A toy seaplane with two floats needs a tail that steadies it in pitch and yaw. It has no moving surfaces.
- Axes: y aft from the nose, z up from the keels, tilted 2° (aft end up) about y 300, z 77.5, as the tail is mounted.
- Sockets in the float decks at x ±75: y 236 to 293, 6.4 mm wide at the top, floor at z 43.5.
- The rear fuselage rises under the middle, with a key 22 × 5 × 2.2 mm at y 300 and its root at z 74.
- Propellers of 55 mm turn at x ±45, y 208, z 71 and blow aft. At full power they pitch the nose down with 11 mN·m about y 143; the tail should work against this.
- Nothing may reach past y 385.
- Light enough not to upset the balance; wet use, rough handling; 50,000 a year.

To cancel 11 mN·m at an arm of about 170 mm, the tail must press down with 0.065 N. I therefore camber the tailplane downward, 3.4 mm below its chord and 2.3 above, and place it at z 77.5, where the slipstream reaches it.

Fins and tailplane form one arch. Separate fins would need two more glued corners, and the arch stands on three supports. The fins sweep back and lean inward by up to 28° before they curve into the tailplane. Its chord is 57 mm at the corners and 73 in the middle, which gives more area and glue face over the fuselage.

It is steam-moulded expanded polypropylene, pulled up and down over a core that fills the arch. The feet are shorter and thinner at the sole, so they lead themselves into the sockets. The key's slot is 0.3 mm larger than the key, for glue.

The part in CadQuery (millimetres):

```python
"""Tail."""

import math
import cadquery as cq

GLUE = 0.1  # bond line round foam keys and in sockets
KEY_TAPER = 5
LEAD_IN = 1
EDGE = 1.6  # half thickness of the trailing edges
FLOAT_X = 75
TAIL_Z = 77.5
TAIL_UNDER = 3.4
TAIL_END = 350
TAIL_APEX = 277
FOOT_Z = 43.5
TAIL_ROWS = [  # x, z, lean, leading edge, trailing edge, thickness inside and outside the chord
    (FLOAT_X, 50.6, 0, 236, 293, 3.2, 3.2), (73.7, 54.6, 15, 249, 302, 3.1, 3.2), (70.5, 61.2, 26, 267, 316, 3, 3),
    (66.8, 68, 28, 282, 333, 3, 3), (64, 72.8, 40, 289, 344, 3.2, 2.8), (60.3, 76.1, 65, 293, 349, 3.3, 2.5),
    (55, TAIL_Z, 90, 293, TAIL_END, TAIL_UNDER, 2.3)]
SPINE_KEY_Y, SPINE_KEY_L, SPINE_KEY_W, SPINE_KEY_H = 300, 22, 5, 2.2


def faired(rows, count):
    """So many rows on smooth curves that pass through the given ones and never overshoot them."""
    steps = [math.hypot(b[0] - a[0], max(abs(v - u) for u, v in zip(a[1:], b[1:]))) ** 0.6 for a, b in zip(rows, rows[1:])]
    rates = [[(v - u) / h for u, v in zip(a, b)] for a, b, h in zip(rows, rows[1:], steps)]
    inner = [[2 * p * q / (p + q) if p * q > 0 else 0 for p, q in zip(a, b)] for a, b in zip(rates, rates[1:])]
    slopes, out = [rates[0], *inner, rates[-1]], []
    for i in range(count):
        s, k = i * sum(steps) / (count - 1), 0
        while k < len(steps) - 1 and s > steps[k]:
            s, k = s - steps[k], k + 1
        t, h = s / steps[k], steps[k]
        out.append([(1 + 2 * t) * (1 - t) ** 2 * a + t * (1 - t) ** 2 * h * p + t * t * (3 - 2 * t) * b + t * t * (t - 1) * h * q
                    for a, b, p, q in zip(rows[k], rows[k + 1], slopes[k], slopes[k + 1])])
    return out


def arch_rib(x, z, lean):
    return cq.Plane(origin=(x, 0, z), xDir=(0, 1, 0), normal=(-math.sin(math.radians(lean)), 0, math.cos(math.radians(lean))))


def foil(plane, nose, tail, up, down):
    """A wing section with a round nose and a round trailing edge."""
    crest, edge, lift = nose + 0.38 * (tail - nose), min(EDGE, up, down), (up - down) / 4

    def fore(h):
        return [(nose, lift), (nose, 0.2 * lift + 0.8 * h), (nose + min(0.45 * (crest - nose), 2.4 * abs(h - lift)), h), (crest, h)]

    def aft(h, e):
        return [(crest, h), (crest + 0.4 * (tail - crest), h), (crest + 0.75 * (tail - crest), e + 0.4 * (h - e)), (tail - edge, e)]

    end = [(tail - edge, edge), (tail + edge / 3, edge), (tail + edge / 3, -edge), (tail - edge, -edge)]
    return (
        cq.Workplane(plane)
        .bezier(fore(up))
        .bezier(aft(up, edge))
        .bezier(end)
        .bezier(aft(-down, -edge)[::-1])
        .bezier(fore(-down)[::-1])
        .wire()
        .val()
    )


def fin_foot():
    """The two sections of a fin's foot, which is shorter and thinner at its sole."""
    x, z, lean, nose, tail, inner, outer = TAIL_ROWS[0]
    return [foil(arch_rib(x, FOOT_Z, lean), nose + LEAD_IN, tail - 3 * LEAD_IN, inner - LEAD_IN, outer - LEAD_IN),
            foil(arch_rib(x, z, lean), nose, tail, inner, outer)]


def tail_section(x):
    """The tailplane's section at its middle."""
    _, z, lean, _, *sizes = TAIL_ROWS[-1]
    return foil(arch_rib(x, z, lean), TAIL_APEX, *sizes)


ribs = [foil(arch_rib(x, z, lean), *sizes) for x, z, lean, *sizes in faired(TAIL_ROWS, 14)]
spine_key = (
    cq.Workplane("XY", origin=(0, SPINE_KEY_Y, TAIL_Z - TAIL_UNDER - 0.5))
    .slot2D(SPINE_KEY_L + 3 * GLUE, SPINE_KEY_W + 3 * GLUE, 90)
    .extrude(SPINE_KEY_H + 0.8, taper=2 * KEY_TAPER)
)
tail = (
    cq.Workplane(obj=cq.Solid.makeLoft(ribs))
    .union(cq.Workplane(obj=cq.Solid.makeLoft([ribs[-1], tail_section(0)])))
    .union(cq.Workplane(obj=cq.Solid.makeLoft(fin_foot())))
    .mirror("YZ", union=True)
    .cut(spine_key)
)

result = tail
```
